A robot's forearm hangs on this link and swings a bat up to 85 times a minute.

Datum: the swing axis on the drive's output face; z into the part, forearm toward −y, angles from +x, mm.
- Drive output: 35 mm spigot 4 high, eight M4 on a 45 circle from 22.5°, 3 mm dowel at (0, 13). A cable with a plug 10 across passes through its centre, and comes back through the part to the z 0 side near (0, −115).
- The drive's fixed ring, 66 to 95 across, is flush with the output and must not be touched.
- A stop pin, 7.8 across and 5 high, stands on an 83 circle. Relative to the part it travels from −12° to 128° and must stop it 1° beyond.
- The forearm post is 54 wide and stands on the z 0 side: M6 threads at (±17, −160.5), 4 mm dowels at (±7.5, −160.5).
- A cover below needs M4 threads at (±20, −75) and (0, −160).
- Torque 27 N m; keep inertia low. 200 a year.

All joints lie on two parallel faces, so the part is milled from 14 mm aluminium plate. It narrows from 98 mm at the drive to 54 mm at the post, and a tapered window removes the middle and lets the cable back to the forearm. At the window's narrow end, 27 N m on a section modulus of about 8,200 mm³ gives 3.3 MPa. Strength isn't the limit; the thickness serves stiffness, screw heads and the stop groove.

A 35 mm bore 4.5 mm deep centres the plate on the spigot, and a 19 mm hole lets the cable through. A relief 0.5 mm deep, from 64 mm outward, keeps it off the fixed ring. The stop is a curved groove, 10 mm wide and 6 mm deep, so it needs no added piece.

The output screws are sunk 6 mm and clamp 8 mm. Dowel holes at both ends fix the angle between drive and post, so a refitted forearm returns to its place.

The part in CadQuery (millimetres):

```python
"""Swing plate."""

import math
import cadquery as cq

SWING_RANGE = 70
SWING_MIDDLE = -32  # the backswing is longer than the follow-through, which ends short of the chest
DRIVE_D = 104
RING_BORE = 35
RING_SPLIT = 66
OUTPUT_BOLTS = 45
RING_BOLTS = 83
OUTPUT_GRIP = 8
HUB_PILOT = 4
HUB_PIN_R = 13
LINK_PORT = 19
LINK_RELIEF = 0.5
STOP_PIN_D, STOP_GROOVE, STOP_DEPTH, OVERRUN = 7.8, 10, 6, 1
LINK_T = 14
SWING_HEAD_R = 49
POST_Y = -151
POST_T = 19.05
POST_HALF = 27
POD_BOSSES = [(-20, -75), (20, -75), (0, -160)]


def sin(a):
    return math.sin(math.radians(a))


def cos(a):
    return math.cos(math.radians(a))


def both_sides(half):
    """A figure that is symmetric about u = 0, from the corners of its right half."""
    return [*half, *[(-u, v) for u, v in half[::-1]]]


CLEARANCE = {3: 3.4, 4: 4.5, 5: 5.5, 6: 6.6, 10: 11}
COUNTERBORE = {3: 6, 4: 8, 5: 9.5, 6: 11}


def stop_groove(middle, swing):
    """The arc in which a drive's stop pin runs: it ends just past the joint's range."""
    reach = swing + OVERRUN - math.degrees((STOP_GROOVE - STOP_PIN_D) / RING_BOLTS)
    inner, outer = (RING_BOLTS - STOP_GROOVE) / 2, (RING_BOLTS + STOP_GROOVE) / 2
    start, end = middle - reach, middle + reach
    return (
        cq.Workplane("XY")
        .moveTo(outer * cos(start), outer * sin(start))
        .threePointArc((outer * cos(middle), outer * sin(middle)), (outer * cos(end), outer * sin(end)))
        .tangentArcPoint((inner * cos(end), inner * sin(end)), relative=False)
        .threePointArc((inner * cos(middle), inner * sin(middle)), (inner * cos(start), inner * sin(start)))
        .tangentArcPoint((outer * cos(start), outer * sin(start)), relative=False)
        .close()
        .extrude(STOP_DEPTH)
    )


PILOT_DEPTH, RELIEF_RING = HUB_PILOT + 0.5, (RING_SPLIT - 2, DRIVE_D)


def output_seat(plate, thickness, middle, swing):
    """Cuts a link's seat on a drive into the face z = 0: pilot bore, cable way, relief over the fixed race, and stop groove."""
    bore = (
        cq.Workplane("XZ")
        .polyline([
            (0, 0), ((RING_BORE + 1) / 2, 0), (RING_BORE / 2, 0.5), (RING_BORE / 2, PILOT_DEPTH),
            (LINK_PORT / 2, PILOT_DEPTH), (LINK_PORT / 2, thickness), (0, thickness),
        ])
        .close()
        .revolve(360, (0, 0, 0), (0, 1, 0))
    )
    relief = cq.Workplane("XY").circle(RELIEF_RING[1] / 2).circle(RELIEF_RING[0] / 2).extrude(LINK_RELIEF)
    return plate.cut(bore).cut(relief).cut(stop_groove(middle, swing))


SWING_STOP = (90 + SWING_MIDDLE, SWING_RANGE)
POST_FRONT, POST_MIDDLE, POST_BOLTS_X, POST_PINS_X = POST_Y - POST_T, POST_Y - POST_T / 2, (-17, 17), (-7.5, 7.5)
SWING_OUTLINE = both_sides([(POST_HALF, POST_FRONT), (SWING_HEAD_R, -10), (SWING_HEAD_R, SWING_HEAD_R)])
SWING_WINDOW = both_sides([(13, -142), (19, -88)])


def make_swing_plate():
    """On the swing drive's output"""
    plate = (
        cq.Workplane("XY").polyline(SWING_OUTLINE).close().extrude(LINK_T)
        .edges("|Z and <Y").fillet(4)
        .edges("|Z").edges(cq.selectors.BoxSelector((-50, -11, -1), (50, -9, LINK_T + 1))).fillet(100)
        .edges("|Z and >Y").fillet(SWING_HEAD_R - 1)
    )
    window = cq.Workplane("XY").polyline(SWING_WINDOW).close().extrude(LINK_T).edges("|Z").fillet(10)
    plate = output_seat(plate.cut(window), LINK_T, *SWING_STOP)
    return (
        plate.faces(">Z").workplane(origin=(0, 0, LINK_T))
        .polarArray(OUTPUT_BOLTS / 2, 22.5, 360, 8)
        .cboreHole(CLEARANCE[4], COUNTERBORE[4], LINK_T - OUTPUT_GRIP)
        # The hole for the hub's dowel, which clocks the link; the dowel lies toward the stop pin.
        .pushPoints([(0, HUB_PIN_R)]).hole(3 + 0.02)
        .pushPoints([(x, POST_MIDDLE) for x in POST_BOLTS_X]).cboreHole(CLEARANCE[6], COUNTERBORE[6], 6.5)
        # Reamed through, to slip over a dowel.
        .pushPoints([(x, POST_MIDDLE) for x in POST_PINS_X]).hole(4 + 0.02)
        .pushPoints(POD_BOSSES).hole(4)
    )


result = make_swing_plate()
```
